Inside a robot's forearm, a bundle of cables about 13 mm thick has to be tied down just before its plugs, so that movement from behind never reaches them. The bundle lies under an opening in the forearm's flat side, and there is nothing there to tie it to. Give me something to tie it to.

The opening is 46 mm wide. 28 mm to each side of its centre line, there is an M4 thread 9 mm deep in the flat face. A foam seal lies on the same face and leaves 66 mm free across, 33 mm each side of centre. The cover above leaves 14 mm. Allow for a pull of 20 N away from the face or into the opening. The place is dry and closed. One per arm, 1,000 arms a year.

A flat strip across the opening is enough. It is 65 mm long, so it stays inside the 66 mm that the seal leaves free, and 12 mm wide. Two 4.5 mm holes, 56 mm apart, fit the M4 threads.

The tie passes through two windows, 7 × 5 mm, centred 7 mm either side of the middle. It wraps the strip between them and draws the bundle up against its underside, where it cannot slide sideways. The window corners have a 1 mm radius.

The windows are also the weak sections, with 5 mm of width left. The pull puts 10 N × 23.5 mm = 235 N mm at their inner ends. With 2 mm sheet the stress is 235 / (5 × 2² / 6) = 71 N/mm², which soft DC01 steel bears. The strip is laser-cut with no bends, and zinc plating covers it against rust.

CAD program (FreeCAD, mm):

```python
"""Wire bridge.

x runs along the forearm from the elbow's hinge axis, so the strip lies at 396; y runs across the opening from its centre line.
z runs through the sheet, and either face may lie on the forearm.
"""

import FreeCAD as App
import Part
from FreeCAD import Vector

CLEAR = {3: 3.4, 4: 4.5, 5: 5.5, 6: 6.6, 8: 9, 10: 11}
SHEET = 2


def oblong(u0, u1, v0, v1, r):
    """A block through the sheet, with its upright edges rounded."""
    block = Part.makeBox(u1 - u0, v1 - v0, SHEET, Vector(u0, v0, 0))
    return block.makeFillet(r, [e for e in block.Edges if e.BoundBox.ZLength > SHEET / 2])


WIRE_BRIDGE_X = 396
WIRE_BRIDGE_SCREWS = [(WIRE_BRIDGE_X, -28), (WIRE_BRIDGE_X, 28)]

piece = oblong(WIRE_BRIDGE_X - 6, WIRE_BRIDGE_X + 6, -32.5, 32.5, 3)
holes = [Part.makeCylinder(CLEAR[4] / 2, SHEET, Vector(u, v, 0)) for u, v in WIRE_BRIDGE_SCREWS]
windows = [oblong(WIRE_BRIDGE_X - 3.5, WIRE_BRIDGE_X + 3.5, y - 2.5, y + 2.5, 1) for y in (-7, 7)]

result = piece.cut(holes + windows)
Part.show(result)
```
